A small bottle rack stands in a cabinet's drinks section; this is its right-hand cheek. Datum: the cheek's inner face, the rack's front and the section's floor.

- Three cross-pieces butt against the inner face, each on two 6 mm dowels that enter 9 mm; a sloping front panel butts there without dowels. Depths and heights: top board 25 and 175, both at 176.5; front apron 7.5, at 12 and 34; sloping rear stop 139.0 at 17.6 and 166.9 at 103.2.
- The top board's upper face is at 184 and carries a ledge, which must lie flat across the cheek too.
- A 4 mm screw comes up through the floor at depth 175, 7.5 mm out, and enters 22 mm.
- The cabinet's back is at depth 201.
- The rack bears three full bottles and 4 kg of glasses, some 90 N, shared by two cheeks.
- It is seen when the door is open.
- 200 a year.

Half of 90 N is no load for any board, so the fixings set the thickness. The dowel bores are 10 deep, and 15 mm plywood leaves 5 behind them, enough to keep the outside clean. The screw from below enters the middle of the edge, with 6 mm of wood on either side of its 2.8 mm pilot, which is 24 deep.

Plywood also holds dowels close to an edge, as at the apron, where solid wood could split along the grain.

The outline is a plain rectangle, 200 deep and 184 high, level with the top board so that the ledge lies flat. I leave the slope of the bottles to the dowel positions: the stop's two holes lie on a line leaning back 18 degrees, and the cheek needs no angled cut.

It is sawn, bored in a jig and painted.

The model, in CadQuery:

```python
"""Right rack side."""

import cadquery as cq

PILOT = {3: 2.1, 3.5: 2.5, 4: 2.8}
RACK_D = 200
RACK_H = 184
RACK_T = 15
APRON_H = 46
TILT = 18
TUBE_UP = 61
TUBE_L = 140
STOP_T = 12
STOP_SINK = 5
SLOPE = cq.Location((0, 0, APRON_H), (1, 0, 0), 90 - TILT)  # the face leans back, so that bottles lie neck up
STOP = SLOPE * cq.Location((0, TUBE_UP, -TUBE_L))
RACK_DOWEL_D = 6
RACK_FACE_BORE = 10
RACK_TOP_DOWELS = (25, RACK_D - 25)
APRON_DOWELS = (12, APRON_H - 12)
STOP_DOWELS = (-45, 45)
RACK_DOWELS = [(y, RACK_H - RACK_T / 2) for y in RACK_TOP_DOWELS] + [(RACK_T / 2, z) for z in APRON_DOWELS]
RACK_DOWELS += [(STOP * cq.Location((0, y, STOP_SINK - STOP_T / 2))).toTuple()[0][1:] for y in STOP_DOWELS]
RACK_SCREW_Y = RACK_D - 25  # a screw at the rear of the right side keeps the rack from tipping

result = (
    cq.Workplane("YZ")
    .rect(RACK_D, RACK_H, centered=False)
    .extrude(RACK_T)
    .pushPoints(RACK_DOWELS)
    .circle(RACK_DOWEL_D / 2)
    .cutBlind(RACK_FACE_BORE)
    .copyWorkplane(cq.Workplane("XY"))
    .pushPoints([(RACK_T / 2, RACK_SCREW_Y)])
    .circle(PILOT[4] / 2)
    .cutBlind(24)
)
```
